A research submersible carries a wet sampler in an upright canister, and this lid keeps it in. The canister is 280 mm in outside diameter and ends in a flat flange of 316 mm, with four M5 threads on a 300 mm circle about its axis. It floods through a 30 mm hole in its floor, so the lid sees no depth pressure, but trapped air must escape as the boat submerges. A 28 mm round knob stands on the lid's centre for lifting it by hand. The lid stays in sea water, and it is opened on deck after each dive. One lid a year.

With no pressure to hold and no seal to squeeze, a flat disc is enough. It matches the flange at 316 mm, so there is no lip to catch a line, and four 5.5 mm holes take M5 screws with some play.

A single 10 mm vent lets the air out as water rises through the floor, and lets air back in as the canister drains. It sits 28 mm from the centre, which leaves 9 mm between its edge and the knob for the weld.

I use 4.76 mm sheet in 316. The lid is handled and unscrewed often, so paint would soon chip round the holes; bare stainless avoids that. At about 3 kg it is still easy to lift by the knob with one hand. Laser cutting gives the outline and all five holes in one set-up, with no machining afterwards.

The part in OpenSCAD (millimetres):

```openscad
// Canister lid.

$fn = 360;

T_SHEET = 4.76;
CLEAR_5 = 5.5;  // ISO 273 medium
CANISTER_LID_D = 316;
CANISTER_KNOB_Y = 28;
CANISTER_BOLTS_R = 150;
CANISTER_BOLTS_COUNT = 4;
CANISTER_BOLTS_START = 20;
CANISTER_VENT = 10;
eps = 0.01;

// Hole along z through the whole piece.
module through(d) {
    translate([0, 0, -eps])
        cylinder(d = d, h = T_SHEET + 2 * eps, $fn = 96);
}

difference() {
    cylinder(d = CANISTER_LID_D, h = T_SHEET);

    for (k = [0 : CANISTER_BOLTS_COUNT - 1])
        rotate([0, 0, CANISTER_BOLTS_START + 360 * k / CANISTER_BOLTS_COUNT])
            translate([CANISTER_BOLTS_R, 0, 0])
                through(CLEAR_5);

    translate([0, CANISTER_KNOB_Y, 0])
        through(CANISTER_VENT);
}
```
